Design the seal between a cast connector box and its 4 mm steel panel, which must keep out brass dust and splashed water and survive being opened for service; the yearly need is 60. From the panel's centre, both neighbours measure 380 x 116 mm with 10 mm corners; the box's rim is 5 mm wide, with bosses 15 mm across at the M5 screws at (±182, ±50) and (±60, ±50), and each screw clamps through a steel ring 10 mm outside and 2 mm thick. Two socket openings of 86 x 35 mm at x = -84 and 33, and one of 66 x 68 mm at x = 134, must stay clear.

A cast rim and a thin panel need a soft seal that follows small errors under few screws. I cut it by laser from closed-cell foam sheet, which needs no tool and soaks up no water.

The sheet is 3 mm thick. The steel rings stop the panel 2 mm from the rim, so the foam is squeezed by a third however hard the screws are drawn up. Eight 10 mm holes take the rings.

The outline follows the box. One window of 368 x 84 mm clears all three openings. It leaves 6 mm of foam at the ends, enough to cover the 5 mm wall, and 16 mm along the top and bottom, where the bosses stand. There the foam closes round each ring with at least 2 mm on every side, so a screw hole is no way in.

The model, in CadQuery:

```python
"""Panel gasket."""

import cadquery as cq


def corners(x, y, cx=0, cy=0):
    return [(cx + x, cy + y), (cx - x, cy + y), (cx - x, cy - y), (cx + x, cy - y)]


SPACER_RING = (5, 10, 2)
BOX_W = 380
BOX_H = 116
GASKET_T = 3
PANEL_SCREWS = corners(BOX_W / 2 - 8, BOX_H / 2 - 8) + corners(60, BOX_H / 2 - 8)

window = (
    cq.Workplane("XY")
    .rect(BOX_W - 2 * 6, BOX_H - 2 * 16)
    .extrude(GASKET_T)
    .edges("|Z")
    .fillet(6)
)

result = (
    cq.Workplane("XY")
    .rect(BOX_W, BOX_H)
    .extrude(GASKET_T)
    .edges("|Z")
    .fillet(10)
    .faces(">Z")
    .workplane(origin=(0, 0, 0))
    .pushPoints(PANEL_SCREWS)
    .hole(SPACER_RING[1])
    .cut(window)
)
```
